- Supports a 260 g fountain pump on the floor of a plastic hull that may not be drilled for it. It also holds a leak sensor.
- Datum: the water intake's upright axis and the hull's inner floor; x points to the hull's axis, 33 mm away.
- The floor is flat to 52 mm from the hull's axis.
- The intake's G1/2 thread, 20.96 mm across, rises through the floor. Its back nut, 27 mm across flats, tightens downward here.
- The pump's two ears have M3 holes at (53, ±28), undersides at z = 15.
- The leak sensor, 16 × 12 × 4 mm, belongs at (24, 32), as low as possible.
- A probe's 24 mm washer lies at (25, −38).
- A hard set-down multiplies the pump's weight by ten: 26 N.
- Normally dry, sometimes wet; 50 a year.

The hull offers no screw holes, but the intake's nut already presses on its floor. A plate under that nut is held for free.

The part is printed in PETG, solid, flat on its base and without supports. PETG does not mind water, and 50 a year justify no tool.

The base is 3 mm thick. Round the 21.5 mm intake hole it is 36 mm across, which carries the nut's 31 mm corners and still ends 1 mm inside the flat floor. Two posts, 11 mm across, rise to z = 15 and take heat-set M3 inserts, since a printed thread would wear at each pump change. Each carries 13 N in a hard set-down.

An 18 mm arm reaches to the sensor on the side away from the probe. The sensor lies only 3 mm above the floor, where a leak shows early.

The model, in OpenSCAD:

```openscad
/* Pump seat. Clamped to the hull's floor by the intake's nut. Its arm carries the leak sensor. */

$fn = 96;
eps = 0.01;

INSERT_D = 3;
INSERT_L = 6;
HULL_WALL = 8;
HULL_FLOOR = 23;
LEAK_AT = [24, 32];
PUMP_Z = 42;
PUMP_EARS = 28;
PUMP_EAR_X = 53;
PUMP_EAR_Z = 4;
SEAT_T = 3;
INTAKE_HOLE = 21.5;

PUMP_SCREWS = [for (side = [-1, 1]) [PUMP_EAR_X, side * PUMP_EARS]];

top = PUMP_Z + PUMP_EAR_Z - HULL_FLOOR - HULL_WALL;

module rod(d, z0, z1) {
    translate([0, 0, min(z0, z1)])
        cylinder(d = d, h = abs(z1 - z0));
}

// The seat of a heat-set insert whose mouth lies at z.
module insert_hole(d, z) {
    rod(d + 1, z - INSERT_L - 1.5, z + eps);
}

module outline() {
    difference() {
        union() {
            circle(18);
            translate([0, -16])
                square([PUMP_EAR_X, 32]);
            hull()
                for (p = PUMP_SCREWS)
                    translate(p) circle(d = 14);
            translate([LEAK_AT[0], LEAK_AT[1] / 2])
                offset(r = 3) offset(delta = -3)
                    square([18, LEAK_AT[1] + 14], center = true);
        }
        circle(d = INTAKE_HOLE);
    }
}

difference() {
    union() {
        linear_extrude(SEAT_T) outline();
        for (p = PUMP_SCREWS)
            translate(p) rod(11, SEAT_T - eps, top);
    }
    for (p = PUMP_SCREWS)
        translate(p) insert_hole(INSERT_D, top);
}
```
